- Bridges 450 mm between a robot's forearm tube and its wrist; cables run through it.
- Datum: the rear joint face at x = 0, on the forearm's axis.
- Rear neighbour: a 220 mm collar with a spigot of 159.95 mm, 5 high. Twelve M12 screws come through it on a 194 circle, the first 15° from level. A 10 mm dowel stands 97 above the axis.
- Front neighbour at x = 450: a 160 mm recess, with M12 threads and a dowel hole in the same pattern. Its screws must go in from behind.
- A hose eye with an M10 thread hangs below, at x = 28.
- Load at the rear face: 3 kN m of bending at rest and 2.7 kN m of twist at peak.
- It may add 1 mm of sag at the tool flange, at x = 1192.
- Dust and splashes; 300 a year.

Sag matters more than strength here, and the piece hangs far out on the arm, so I want a thin, wide tube with a collar at each end. That is a simple hollow sand casting in ductile iron, turned at both ends and drilled in a jig.

The tube is 160 outside and 132 inside. With 3 kN m along its whole length it bends by 0.10 mm and tilts by 0.46 mrad, which makes about 0.45 mm at the flange. The stress is 14 MPa.

The front collar is 220 across and 22 thick. At 160 mm the tube leaves 8 mm beside the M12 heads, which go in from behind. Its 159.95 mm spigot centres the wrist.

The rear collar is 52 deep: it holds the M12 threads, 22 deep, and the hose eye's 30 mm spot face between two of them. Its recess is 160 mm wide and 6 deep for the 5 mm spigot. The dowel's hole is 10.05 mm, so that it slides over while the spigot centres the joint.

The part in CadQuery (millimetres):

```python
"""Extender."""

import math
import cadquery as cq

STOCK = 4
PLAY = 0.05
PITCH = {10: 1.5, 12: 1.75}
CLEAR = {12: 13.5}
DRILL_POINT = 140

REGISTER = 5
LINK_DOWEL = 10
COLLAR_R = 110
COLLAR_T = 22
EXTENDER = 450
EXTENDER_R = 80
EXTENDER_COLLAR = 52
JOINT_CIRCLE, JOINT_SCREWS, JOINT_PILOT = 194, 12, 160
HOSE_EYE = (28, 0, 3 - COLLAR_R)
EXTENDER_BORE = 132


def joint_holes(x):
    return cq.Workplane("YZ", origin=(x, 0, 0)).polarArray(JOINT_CIRCLE / 2, 15, 360, JOINT_SCREWS)


def joint_dowel(x):
    return cq.Workplane("YZ", origin=(x, 0, 0)).center(0, JOINT_CIRCLE / 2)


def tap(d, depth):
    """What a tapped hole takes away, from its mouth on z = 0 upwards."""
    pilot = (d - PITCH[d]) / 2
    deep = depth + 3 * PITCH[d]
    tip = pilot / math.tan(math.radians(DRILL_POINT / 2))
    return (
        cq.Workplane("XZ")
        .polyline([(0, 0), (d / 2, 0), (d / 2, depth), (pilot, depth), (pilot, deep), (0, deep + tip)])
        .close()
        .revolve(360, (0, 0, 0), (0, 1, 0))
    )


# turned body: (x, radius)
bore_r = EXTENDER_BORE / 2
spigot_r = (JOINT_PILOT - PLAY) / 2
extender = (
    cq.Workplane("XY")
    .polyline([
        (REGISTER + 1, bore_r),
        (REGISTER + 1, JOINT_PILOT / 2),
        (1, JOINT_PILOT / 2),
        (0, JOINT_PILOT / 2 + 1),
        (0, COLLAR_R),
        (EXTENDER_COLLAR, COLLAR_R),
        (EXTENDER_COLLAR + 8, EXTENDER_R),
        (EXTENDER - COLLAR_T, EXTENDER_R),
        (EXTENDER - COLLAR_T, COLLAR_R),
        (EXTENDER, COLLAR_R),
        (EXTENDER, spigot_r),
        (EXTENDER + REGISTER - 1, spigot_r),
        (EXTENDER + REGISTER, spigot_r - 1),
        (EXTENDER + REGISTER, bore_r),
    ])
    .close()
    .revolve(360, (0, 0, 0), (1, 0, 0))
    .edges(cq.selectors.BoxSelector((EXTENDER_COLLAR + 7, -1, -1), (EXTENDER_COLLAR + 9, 1, 1)))
    .fillet(12)
)

# hose eye, from below
extender = extender.cut(cq.Workplane("XY", origin=HOSE_EYE).circle(30 / 2).extrude(-(STOCK + 4)))
extender = extender.cut(tap(10, 19).translate(HOSE_EYE))

# rear joint
joint_tap = tap(12, 22).val()
extender = extender.cut(joint_holes(0).eachpoint(lambda loc: joint_tap.moved(loc), True))
extender = extender.cut(joint_dowel(0).circle((LINK_DOWEL + PLAY) / 2).extrude(EXTENDER_COLLAR + 6))

# front joint
extender = extender.cut(joint_holes(EXTENDER).circle(CLEAR[12] / 2).extrude(-(COLLAR_T + 1)))
extender = extender.cut(joint_dowel(EXTENDER).circle(LINK_DOWEL / 2).extrude(-(COLLAR_T + 1)))

result = extender
```
